Design the rim of a mower's drive wheel, which carries two rubber tyres side by side. Distances run outward (+) from the plane where the tyres meet.

- Aluminium hub insert, to be held for good: hexagon 24 across flats from −16 to +8, then 16 mm round to +11, with a groove round it from −1 to +2.
- Tyre beads: 10.3 mm thick each, squeezed to 10 when clamped, bore 156, with eight 9 mm holes on a 174 circle.
- A clamping ring lies on the outer bead at +10, held by eight M4 × 35 screws on that circle. Their inserts are 8 mm long.
- Steel disc on the inner side, 160 outside and 60 inside, from −24 to −21. Its eight 3.5 mm screws stand at radius 38 (four at 45°) and 71 (four at 0°).
- Cap 40 mm across, seated at +11, with two hooks that catch under a 3 mm floor. The stub of its gate, at its edge midway between the hooks, needs a pocket 8 mm wide.
- Torque 15 N m, load 152 N at the tread.
- Wet soil, stones, sun; 6,000 a year.

Torque enters through a metal hexagon and leaves through rubber, so the rim has to grip both. Glass-filled PA6 is stiff enough, and it is moulded round the insert: the hexagon takes the torque and the groove stops it pulling out. A sleeve 2.5 mm thick and eight ribs tie it to the hub.

The tyres are stretched over a seat 160 mm across, between a flange at −10 and the clamping ring. Eight pegs, 8.8 mm thick, pass through the beads, so the drive does not rely on friction: 15 / 0.087 / 8 = 22 N each. The M4 screws run through the pegs into inserts on the inner side.

A 3 mm floor at −13 to −10 joins hub and seat. The thick ring behind the flange is cored with slots between the inserts' bosses. Two round ribs border the steel disc, which sits on eight bosses. Windows in the hub's floor take the cap's hooks.

The part in build123d (millimetres):

```python
"""Rim. About Z, which points outward."""

import math
from build123d import *

def rect(x0, x1, y0, y1, r=0):
    x0, x1 = sorted((x0, x1))
    return [(x0, y0, r), (x1, y0, r), (x1, y1, r), (x0, y1, r)]


def polar(r, angle):
    return r * math.cos(math.radians(angle)), r * math.sin(math.radians(angle))


def ring_of(r, count, start=0):
    return [polar(r, start + 360 * k / count) for k in range(count)]


WALL = 3
BOSS_D = {2.2: 5.5, 2.9: 6.5, 3.5: 8, 4.2: 9}  # by thread-forming screw
PILOT_D = {2.2: 1.7, 2.9: 2.3, 3.5: 2.8, 4.2: 3.3}
CLEAR_D = {2.2: 2.6, 2.5: 2.9, 2.9: 3.3, 3: 3.4, 3.5: 4, 4: 4.5, 4.2: 4.7, 5: 5.5, 6: 6.6}
PILOT_DEPTH = 11.5
SHUT_OFF = 4  # draft of faces on which a mould's halves shut
GATE_POCKET = 8
WHEEL_X = 190
HEX_AF = 17
SHAFT_END = 194
BEAD_R = 80
BEAD_T = 10
RING_SCREWS = ring_of(87, 8)
RING_R = (73, 96)
DISH_X = -13
DISC_X = -24
DISC_T = 3
DISC_SCREWS = [*ring_of(38, 4, 45), *ring_of(71, 4)]
HUB_R, HUB_FACE, HUB_FROM, HUB_AF, CAP_D, CAP_X = 25, 11, -16, 24, 40, 22
RIM_SLOTS = ((84.8, 89, 18.5), (84.8, 90.6, 11))  # between the inserts' bosses: radii and half angle
HOOK_W = 6
ALONG_Y = Location(Plane.XZ)  # a sketch's x, y, z lie along x, z, -y
CUT = Mode.SUBTRACT


def outline(corners, inset=0, z=0):
    """A closed line through the corners, each rounded to its radius, moved in by inset."""
    points = [Vector(c[0], c[1], z) for c in corners]
    hand = math.copysign(1, sum(p.cross(q).Z for p, q in zip(points, points[1:] + points[:1])))
    bends = []
    for k, p in enumerate(points):
        a, b = (p - points[k - 1]).normalized(), (points[(k + 1) % len(points)] - p).normalized()
        turn = math.atan2(a.cross(b).Z, a.dot(b))
        corner = p + Vector(-a.Y - b.Y, a.X + b.X) * (hand * inset / (1 + a.dot(b)))
        r = corners[k][2] if len(corners[k]) > 2 else 0
        reach = r and max(r - inset * math.copysign(1, turn * hand), 0.4) * math.tan(abs(turn) / 2)
        bends.append((corner - a * reach, a, corner + b * reach))
    edges = []
    for (start, way, end), following in zip(bends, bends[1:] + bends[:1]):
        if (end - start).length > 1e-6:
            edges.append(Edge.make_tangent_arc(start, way, end))
        edges.append(Edge.make_line(end, following[0]))
    return Wire(edges)


def prism(corners, z0, z1, draft=0, inset=0):
    """The outline extruded from z0 to z1; its sides lean in by the draft on the way."""
    if not draft:
        return Solid.extrude(Face(outline(corners, inset, z0)), (0, 0, z1 - z0))
    lean = abs(z1 - z0) * math.tan(math.radians(draft))
    return Solid.make_loft([outline(corners, inset, z0), outline(corners, inset + lean, z1)], ruled=True)


def post(x, y, d, z0, z1, draft=0):
    """A round boss or core pin, d across at z0, that narrows by the draft toward z1."""
    base, h = Plane((x, y, z0), x_dir=(1, 0, 0), z_dir=(0, 0, z1 - z0)), abs(z1 - z0)
    return Solid.make_cone(d / 2, d / 2 - h * math.tan(math.radians(draft)), h, base) if draft else Solid.make_cylinder(d / 2, h, base)


def section(corners, inset=0):
    """A half section (radius, z) to revolve about Z."""
    face = Face(outline(corners, inset))
    return ALONG_Y * (face if min(c[0] for c in corners) >= 0 else (face & Face(outline(rect(0, 900, -900, 900)))).face())


def turned(corners, inset=0):
    return Solid.revolve(section(corners, inset), 360, Axis.Z)


def hexagon(af):
    return ring_of(af / math.sqrt(3), 6)


def boss(x, y, screw, root, end):
    """A screw boss from its root in a wall to its free end."""
    return post(x, y, BOSS_D[screw], end, root, -0.7)


def pilot(x, y, screw, mouth, way, depth=PILOT_DEPTH):
    return post(x, y, PILOT_D[screw] + 0.1, mouth, mouth + way * depth, 0.55)


HUB_SECTION = [(0, HUB_FACE), (CAP_D / 2, HUB_FACE), (CAP_D / 2, HUB_FACE + 6), (HUB_R - 1.5, HUB_FACE + 6, 1), (HUB_R, DISH_X + WALL, 2),
    (BEAD_R - 3.6, DISH_X + WALL, 2), (BEAD_R - 2.8, BEAD_T)]


def cap_gate_rooms():
    """Cored from inside the hub, they take the cap's gate whichever way round it goes on."""
    room = prism(rect(-GATE_POCKET / 2, GATE_POCKET / 2, CAP_D / 2 - 2, CAP_D / 2 + 1, 1), HUB_FACE - WALL, HUB_FACE + 2, SHUT_OFF)
    return [Rot(0, 0, turn) * room for turn in (0, 180)]


def make_hub_insert(hollow=True):
    shoulder = HUB_FACE - WALL
    with BuildPart() as insert:
        add(prism(hexagon(HUB_AF), HUB_FROM, shoulder))
        add(post(0, 0, 16, shoulder, HUB_FACE))
        add(turned(rect(HUB_AF / 2 - 0.2, HUB_AF, shoulder - 9, shoulder - 6)), mode=CUT)  # keys it in the rim
        if hollow:
            add(prism(hexagon(HEX_AF + 0.2), HUB_FROM, SHAFT_END - WHEEL_X), mode=CUT)
            add(post(0, 0, 8.5, HUB_FROM, HUB_FACE), mode=CUT)
    return insert.part


seat, back, face = DISC_X + DISC_T, DISH_X, BEAD_T
with BuildPart() as rim:
    revolve(section([*HUB_SECTION, (BEAD_R - 0.3, face), (BEAD_R, back + WALL), (RING_R[1] + 1, back + WALL), (RING_R[1] + 1, back), (93, back),
        (92.7, seat + 2), (82.8, seat + 2), (82.7, DISC_X), (80.7, DISC_X), (80.4, back), (29.7, back), (29.4, DISC_X), (27.4, DISC_X),
        (27.1, back), (HUB_R - 2.5, back), (HUB_R - 3.7, HUB_FACE - WALL), (0, HUB_FACE - WALL)]), Axis.Z)
    # Stepped slots in the inner face
    for inner, outer, half in RIM_SLOTS:
        slot = Solid.revolve(section([(inner - 0.1, seat), (outer + 0.1, seat), (outer, back), (inner, back)]), 2 * half, Axis.Z)
        add([Rot(0, 0, 45 * k + 22.5 - half) * slot for k in range(len(RING_SCREWS))], mode=CUT)
    # Sleeve and ribs round the hub insert
    add(prism(hexagon(HUB_AF + 5), HUB_FROM, HUB_FACE - 1, -0.6))
    add([Rot(0, 0, 22.5 + 45 * k) * prism(rect(13.5, HUB_R - 1.8, -0.8, 0.8), back + 1, HUB_FACE - 1, -0.6) for k in range(8)])
    add(make_hub_insert(hollow=False), mode=CUT)
    # Windows for the cap's hooks
    add([prism(rect(side * 17.6, side * CAP_D, -HOOK_W / 2 - 1, HOOK_W / 2 + 1), HUB_FACE - WALL, HUB_FACE) & post(0, 0, CAP_D, 0, CAP_X) for side in (1, -1)],
        mode=CUT)
    add(cap_gate_rooms(), mode=CUT)
    # Pegs through the tyres, bosses for the inserts and for the disc
    add([post(x, y, 8.8, back + 1, face, 0.6) for x, y in RING_SCREWS] + [post(x, y, 11, back + 1, seat, 1) for x, y in RING_SCREWS])
    add([boss(x, y, 3.5, back + 1, seat) for x, y in DISC_SCREWS])
    add([post(x, y, CLEAR_D[4], back, face, -0.5) for x, y in RING_SCREWS] + [post(x, y, 5, seat, back) for x, y in RING_SCREWS], mode=CUT)
    add([pilot(x, y, 3.5, seat, 1, 9) for x, y in DISC_SCREWS], mode=CUT)

result = rim.part
```
